- Holds the motor and rotor shaft of one drone rotor in mesh.
- Datum: rotor axis, z from the floor, angles from the outward direction.
- Two 2 x 5 x 2.5 ball bearings: the lower one's underside at z 47.6, the upper one's top at z 74.4.
- Motor 8.5 x 20, shaft down, 9.0 from the rotor axis at 225°, face at z 48.7. It comes out upward with its 3.5 mm pinion.
- Pod: bore radius 13.5, ledges at z 47.6 with 1.7 mm screws at radius 10.8, ±60°, and a third ledge at 225° beyond radius 11.3. Cap posts press down at z 49.2.
- The cap's collar, bore 6.9, reaches down to z 72.2.
- Motor socket 4.5 x 5.9 x 6, centred at radius 8.9, 135°, from z 58 up.
- Loads: 1.05 N lift, 1.6 N at the gear teeth, about 3 W of motor heat.
- 200,000 a year.

What matters is that the 9.0 mm between the axes stays put while the motor warms up. One moulding in PA6-GF30 holds both bearings and the motor, so the pod's own accuracy drops out.

The bearing tube is 7.4 mm across at the foot and tapers into the cap's collar. The bearings sit at its two ends, 24.3 mm apart between centres, in 4.97 mm seats for a light press. Two core pins form the bore and meet at its waist.

The motor's seat is 8 mm high and 8.44 mm in bore, split by a 5.4 mm gap on its outer side, so it springs on the can and lets go when the motor is pulled. A 4.4 mm hole passes the pinion. Two ears, 1.6 mm thick with 1.2 mm gussets, are clamped between ledges and posts, and the motor seat's foot rests on the third ledge. A flat pad at 135° carries the socket.

The part in CadQuery (millimetres):

```python
"""Carrier. Bearing tube, motor seat, a pad for the motor's socket and two ears"""

import math
import cadquery as cq


def polar(r, angle):
    return r * math.cos(math.radians(angle)), r * math.sin(math.radians(angle))


DRAFT = 0.6
CLEAR = 1.9
POD_BORE = 13.5
POD_SCREWS = [polar(10.8, a) for a in (60, -60)]
LUG_TOP = 47.6
EAR_TOP = 49.2
MODULE = 0.3
PINION_TEETH = 9
GEAR_TEETH = 51
CENTRES = MODULE * (PINION_TEETH + GEAR_TEETH) / 2
MOTOR_ANGLE = 225
MOTOR_AT = polar(CENTRES, MOTOR_ANGLE)
MOTOR_D = 8.5
MOTOR_FACE = 48.7
INLINE, INLINE_R, INLINE_ANGLE, INLINE_Z = (4.5, 5.9, 6), 8.9, 135, 58  # the motor's 2-pole socket, 2.0 pitch
BEARING_D = 5
BEARING_W = 2.5
TUBE_D, TUBE_WAIST, TUBE_TOP, MOTOR_SEAT = 7.4, 61, 74.4, 8


def lean(length, angle=DRAFT):
    return length * math.tan(math.radians(angle))


def both_ways(points):
    """An outline that is symmetric about its first axis, from one half of it."""
    return [*points, *[(a, -b) for a, b in reversed(points) if b]]


def box_of(a0, a1, b0, b1):
    return [(a0, b0), (a1, b0), (a1, b1), (a0, b1)]


def outline(points, z):
    """A flat wire through the corners at height z; a third number in a corner rounds it."""
    face = cq.Face.makeFromWires(cq.Wire.makePolygon([cq.Vector(p[0], p[1], z) for p in points], close=True))
    for x, y, *r in points:
        if r:
            corner = min(face.Vertices(), key=lambda v: math.hypot(v.X - x, v.Y - y))
            face = face.fillet2D(r[0], [corner])
    return face.outerWire()


def shrunk(points, by):
    """The outline with every side moved inward."""
    turn = math.copysign(1, sum(p[0] * q[1] - q[0] * p[1] for p, q in zip(points, [*points[1:], points[0]])))
    out = []
    for before, here, after in zip([points[-1], *points], points, [*points[1:], points[0]]):
        a, b = (cq.Vector(p[1] - q[1], q[0] - p[0], 0).normalized() * turn for p, q in ((before, here), (here, after)))
        move = (a + b) * (by / (1 + a.dot(b)))
        out.append((here[0] + move.x, here[1] + move.y, *here[2:]))
    return out


def block(points, start, end, angle=0, draft=DRAFT):
    """The outline at start, drawn up to end and narrowing by the draft, then turned about z."""
    far = shrunk(points, lean(end - start, draft))
    solid = cq.Solid.makeLoft([outline(points, start), outline(far, end)], True)
    return cq.Workplane(obj=solid).rotate((0, 0, 0), (0, 0, 1), angle)


def pin(d, start, end, at=(0, 0), draft=DRAFT):
    """A round boss or core pin, d across at start and narrowing by the draft toward end."""
    length = end - start
    base = cq.Vector(at[0], at[1], start)
    up = cq.Vector(0, 0, 1)
    if draft:
        return cq.Workplane(obj=cq.Solid.makeCone(d / 2, d / 2 - lean(length, draft), length, base, up))
    return cq.Workplane(obj=cq.Solid.makeCylinder(d / 2, length, base, up))


seat_top = MOTOR_FACE + MOTOR_SEAT
carrier = pin(TUBE_D, LUG_TOP, TUBE_TOP).union(pin(MOTOR_D + 2.3, LUG_TOP, seat_top, MOTOR_AT))

for at in POD_SCREWS:
    angle = math.degrees(math.atan2(at[1], at[0]))
    ear = [(0, -2.4), (12.7, -1.9, 1.7), (12.7, 1.9, 1.7), (0, 2.4)]
    carrier = carrier.union(block(ear, LUG_TOP, EAR_TOP, angle))
    gusset = (
        cq.Workplane("XZ")
        .polyline([(3, EAR_TOP - 0.5), (8.2, EAR_TOP - 0.5), (8.1, EAR_TOP + 1), (3, EAR_TOP + 12)])
        .close()
        .extrude(1, both=True)
        .intersect(block(box_of(2, 9, -0.6, 0.6), LUG_TOP, EAR_TOP + 13))
        .rotate((0, 0, 0), (0, 0, 1), angle)
    )
    carrier = carrier.union(gusset)

pad = INLINE_R - INLINE[0] / 2 + 0.1
pad_outline = both_ways([(3, 0.75), (pad - 1.5, 0.75), (pad - 1.5, 2.2), (pad, 2.2)])
carrier = (
    carrier
    .union(block(box_of(2, 6, -2.2, 2.2), LUG_TOP, seat_top - 0.5, MOTOR_ANGLE))
    .union(block(pad_outline, LUG_TOP, INLINE_Z + 5, INLINE_ANGLE))
    .intersect(pin(2 * POD_BORE - 0.2, LUG_TOP, 80))
    .cut(block(box_of(CENTRES + 2, 16, -2.7, 2.7), MOTOR_FACE, 70, MOTOR_ANGLE, draft=-DRAFT))  # the seat is split, and springs on the can
    .cut(pin(MOTOR_D - 0.06, MOTOR_FACE, MOTOR_FACE + 3, MOTOR_AT, draft=0))
    .cut(pin(MOTOR_D - 0.06, MOTOR_FACE + 3, 70, MOTOR_AT, draft=-DRAFT))
    .cut(pin(4.4, 46, 50, MOTOR_AT, draft=0))
    .cut(pin(MOTOR_D, seat_top - 0.4, seat_top + 0.1, MOTOR_AT, draft=-35))
)

seat = BEARING_D / 2 - 0.015
bore = (
    cq.Workplane("XZ")
    .polyline([
        (0, LUG_TOP), (seat + 0.2, LUG_TOP), (seat, LUG_TOP + 0.3), (seat, LUG_TOP + BEARING_W),
        (2.15, LUG_TOP + BEARING_W), (2.02, TUBE_WAIST), (2.15, TUBE_TOP - BEARING_W),
        (seat, TUBE_TOP - BEARING_W), (seat, TUBE_TOP - 0.3), (seat + 0.15, TUBE_TOP), (0, TUBE_TOP),
    ])
    .close()
    .revolve(360, (0, 0, 0), (0, 1, 0))
)
carrier = carrier.cut(bore)

for at in POD_SCREWS:
    carrier = carrier.cut(pin(CLEAR, 46, 50, at, draft=0))

result = carrier
```
